This corner post holds one end of a robot's slide rail and drive belt above a chessboard, and carries the stop button. Dimensions run from its outer edge inward and from the table up.

Behind it:
- a stiffening batten, 20 mm wide and 420 mm tall, along the outer edge, located by two 8 mm dowels that enter the post by 12 mm, 10 mm in, at 110 and 360 mm
- the front wall, 88 mm high and 20 mm thick, from 40 mm inward
- a rail bracket 54 mm wide, centred 65 mm in, with screw holes 47 and 83 mm in, at 384 mm; it brings down about 35 N

An M4 belt tension screw passes through 46 mm in, at 410 mm, and pulls backward with up to 46 N. The button's mounting plate goes on the front, centred 57 mm in, at 104 mm, with screws 22 mm to each side. The button's body and nut need a 25 mm hole.

The board begins 177 mm in; keep clear of it. Two a year, indoors.

The bracket reaches 92 mm inward, so a 95 mm wide board just backs it. I take planed pine, 95 x 20 x 420 mm, with edges eased to 2 mm for hands. At two a year, sawing and a drilling jig suffice.

The height leaves about 8 mm of wood over the tension screw's hole. The weakest section is at the button, where the 25 mm hole and two screw pilots leave 64.6 mm. Without counting the batten, 46 N x 306 mm / 4,307 mm³ gives 3.3 MPa, which pine carries easily.

Holes differ by what they do. The tension screw gets a plain 4.5 mm hole. Two countersunk holes, 70 mm in, take the screws into the front wall. The bracket's pilots are 2.8 mm across and 16 mm deep from the back, so the front stays unbroken there. The dowel holes are 13 mm deep, 1 mm more than the dowels need, for glue.

The part in OpenSCAD (millimetres):

```openscad
/*
Front left post, the first (k = 0) of the robot's four.

Its origin is the middle of its foot: x runs inward from the outer edge at -47.5, y backward from the front face at -10, z up from the table.
The places below are measured from the table under the chessboard's middle, where the outer edge lies at x = -412 and the front face at y = -256; seen_from() turns them into the post's own.
*/

$fn = 96;

EPS = 0.01;
BACK = 1;   // directions along y
FORE = -1;
TIMBER = 20;
POST_W = 95;
POST_H = 420;
POST_EDGE = 2;
LEFT = -412;   // outer side
FRONT = -236;  // inner face of the post
APRON_SCREW_Z = [14, 48];
DOWEL_Z = [110, 360];
DOWEL_D = 8;
DOWEL_IN = 12;
RAIL_X = -347;
RAIL_Z = 412;
BRACKET_T = 20;
BRACKET_SCREW_X = 18;
BRACKET_SCREW_Z = -28;
ANCHOR_X = -366;
ANCHOR_Z = 410;
STOP_AT = [-355, FRONT - TIMBER, 104];  // the stop button faces the player, low on the front left post
STOP_PLATE_T = 3;
STOP_SCREW_X = [-22, 22];
STOP_ROOM = 25;
SCREW_D = 4;
BRACKET_SCREW_L = 35;
STOP_SCREW_D = 3.9;
STOP_SCREW_L = 19;
POST_AT = [LEFT + POST_W / 2, FRONT - TIMBER / 2, 0];


module seen_from(origin) {
    translate(-origin) children();
}

module bore(at, along, d, depth, sink = 0) {
    translate(at) rotate([-90 * along, 0, 0]) {
        translate([0, 0, -EPS]) cylinder(d = d, h = depth + EPS);
        if (sink > 0)
            translate([0, 0, -EPS])
                cylinder(r1 = sink / 2 + EPS, r2 = d / 2 - EPS, h = (sink - d) / 2 + 2 * EPS);
    }
}

// Clearance hole in the piece under the head.
module through(at, way, d, sunk = true) {
    bore(at, way, d + 0.5, TIMBER + EPS, sunk ? 2 * d : 0);
}

// Pilot hole in the wood that lies so far behind the head.
module pilot(at, way, d, length, thick) {
    bore(at, way, round(7 * d) / 10, length - thick + 1);
}

module post_holes() {
    for (z = APRON_SCREW_Z)
        through([LEFT + 70, FRONT - TIMBER, z], BACK, SCREW_D);

    for (s = [-1, 1])
        pilot([RAIL_X + s * BRACKET_SCREW_X, FRONT, RAIL_Z + BRACKET_SCREW_Z],
              FORE, SCREW_D, BRACKET_SCREW_L, BRACKET_T);

    for (z = DOWEL_Z)
        bore([LEFT + TIMBER / 2, FRONT, z], FORE, DOWEL_D, DOWEL_IN + 1);

    through([ANCHOR_X, FRONT - TIMBER, ANCHOR_Z], BACK, SCREW_D, sunk = false);

    for (x = STOP_SCREW_X)
        pilot(STOP_AT + [x, 0, 0], BACK, STOP_SCREW_D, STOP_SCREW_L, STOP_PLATE_T);
    bore(STOP_AT, BACK, STOP_ROOM, TIMBER + EPS);
}

module post() {
    difference() {
        linear_extrude(height = POST_H)
            offset(r = POST_EDGE)
                square([POST_W - 2 * POST_EDGE, TIMBER - 2 * POST_EDGE], center = true);
        seen_from(POST_AT) post_holes();
    }
}

post();
```
